A pair of solid doors closes the low opening through which an operator pulls parts bins. We want one design for the left and the right leaf, 120 leaves a year.

The opening is 1,060 mm wide and 708 mm high between welded posts and rails. Each leaf turns on upright pins 23 mm from its post and 11 mm behind the outer face, top and bottom, in bushes of 10 mm outside diameter. A separate steel plate, 250 × 16 × 3 mm, is spot-welded inside each end flange, from 10 mm off the hinge edge. Each bush is pressed through flange and plate together, and the plates bear the load when an open leaf is pushed on against its post. The leaves meet at the middle, flush with the cabinet, and open past 120°.

Catch and switch are fixed to the upper rail only: a magnetic catch 56 mm and a steel-sensing switch 106 mm from the opening's centre line. The catch's poles are 21.4 mm behind the outer face. The snap-in pull needs a hole of 56 × 104 mm. The doors are opened many times a shift, by hand.

To serve both hands, the leaf is symmetrical top to bottom: turned over, a left door becomes a right one. That is why both ends have a pivot hole and a catch tab, though only the upper tab works.

It is laser-cut and folded from 1.2 mm DC01, 526 × 702 mm. That leaves 3 mm at post and rails and a 2 mm seam. Flanges 19 mm deep stiffen the edges, and the closed face resists racking, so no frame is added.

The 10 mm pivot holes are 20 mm from the hinge edge and 11 mm deep, where the folded heel just clears the post. Each tab is 100 mm long and starts 30 mm from the free edge, so it covers catch and switch. The pull's hole is at mid-height, its middle 45 mm from the free edge, and works either way up.

The model, in build123d:

```python
"""Bin door: x and z from the leaf's middle, z up, the hinge edge at -x; y inward from the outer face."""

from build123d import *

FRONT_BAY = 1280
FLOOR = 100
POST_Y = 110
RAIL_H = 25
WAIST_Z = 833
SHEET = 1.2
THICK = 2
SIDE_SPAN = FRONT_BAY - 2 * POST_Y
BASE_TOP = FLOOR + RAIL_H
GAP, SEAM = 3, 2
DOOR_DEPTH = 19
STRIKE_W, STRIKE_H, CATCH_IN, SWITCH_IN = 100, 12, 55, 105  # tabs for catch and switch; their places from the free edge
PIVOT_IN = 20
PIVOT_DEPTH = 11
BUSH_D = 10
PANEL_H = WAIST_Z - BASE_TOP - 2 * GAP
SIDE_DOOR_W = (SIDE_SPAN - SEAM) / 2 - GAP
WINDOW_H, WINDOW_R = 720, 70
DOOR_PULL = (68, 116)
PULL_IN = 45
PULL_RIM = 6
X, Y, Z = Vector(1, 0, 0), Vector(0, 1, 0), Vector(0, 0, 1)
DOWN = (Align.CENTER, Align.CENTER, Align.MAX)
CUT = Mode.SUBTRACT


def at(point, way=Z):
    """A place at point whose z axis points along way."""
    return Plane(Vector(point), z_dir=way).location


def slab(x, y, z, mode=Mode.ADD):
    """A box between two values each of x, y and z; a single number is a size about the middle."""
    spans = [sorted(s) if isinstance(s, tuple) else (-s / 2, s / 2) for s in (x, y, z)]
    with Locations(tuple(s[0] for s in spans)):
        Box(*(s[1] - s[0] for s in spans), align=Align.MIN, mode=mode)


def holes(points, way, d, depth):
    """Plain holes that enter at points on a face that looks along way."""
    if points:
        with Locations(*[at(p, way) for p in points]):
            Cylinder(d / 2, depth, align=DOWN, mode=CUT)


def plate(size, t, r, middle=(0, 0), plane=Plane.XY, mode=Mode.ADD):
    """A rectangle with round corners, t thick along the plane's normal."""
    with BuildSketch(plane) as outline:
        with Locations(tuple(middle)[:2]):
            RectangleRounded(*size, r)
    extrude(outline.sketch, amount=t, mode=mode)


def window(size, r, middle=(0, 0), t=THICK):
    """An opening in a sheet whose face is y = 0."""
    plate(size, -t, r, middle, Plane.XZ, CUT)


def fold(a, b, out, up, leg, t):
    """A square bend of inside radius t with its leg, along the edge a to b of a sheet's inner face."""
    a, b = Vector(a), Vector(b)
    with BuildSketch(Plane(a, x_dir=out, z_dir=out.cross(up))) as section:
        with BuildLine():
            CenterArc((0, t), t, -90, 90)
            CenterArc((0, t), 2 * t, -90, 90)
            Line((0, 0), (0, -t))
            Polyline((t, t), (t, t + leg), (2 * t, t + leg), (2 * t, t))
        make_face()
    extrude(section.sketch, amount=(b - a).length, dir=(b - a).normalized())


def tray(w, h, depth, t, short=0, sides=(X, -X, Z, -Z)):
    """A sheet with its face on y = 0 and flanges toward +y, which stop short of the corners."""
    half = lambda way: w / 2 if way.X else h / 2
    slab(w, (0, t), h)
    for out in sides:
        along = Y.cross(out)
        root, reach = out * (half(out) - 2 * t), half(along) - (short or 3 * t)
        for first, last, deep in ((-reach, reach, 0), (reach, reach + (t if short else 3 * t), t), (-reach, -reach - (t if short else 3 * t), t)):
            p, q = root - out * deep + along * first, out * half(out) + along * last
            slab((p.X, q.X), (0, t), (p.Z, q.Z), CUT)  # the bend's room and its reliefs
        fold(root - along * reach + Y * t, root + along * reach + Y * t, out, Y, depth - 2 * t, t)


def pull_opening(size):
    return size[0] - 2 * PULL_RIM, size[1] - 2 * PULL_RIM


w = SIDE_DOOR_W
h = PANEL_H
glazing = None
pull = DOOR_PULL
pull_in = PULL_IN

with BuildPart() as leaf:
    tray(w, h, DOOR_DEPTH, SHEET)
    for side in (-1, 1):
        edge = [((w - CATCH_IN - SWITCH_IN + s * STRIKE_W) / 2, DOOR_DEPTH, side * (h / 2 - SHEET)) for s in (-1, 1)]
        fold(*edge, Y, Z * -side, STRIKE_H - 2 * SHEET, SHEET)
        holes([(PIVOT_IN - w / 2, PIVOT_DEPTH, side * h / 2)], Z * side, BUSH_D, SHEET)
    window(pull_opening(pull), 2, (w / 2 - pull_in, 0))
    if glazing:
        window((glazing[1], WINDOW_H), WINDOW_R, (glazing[0] + glazing[1] / 2 - w / 2, 0))

result = leaf.part
```
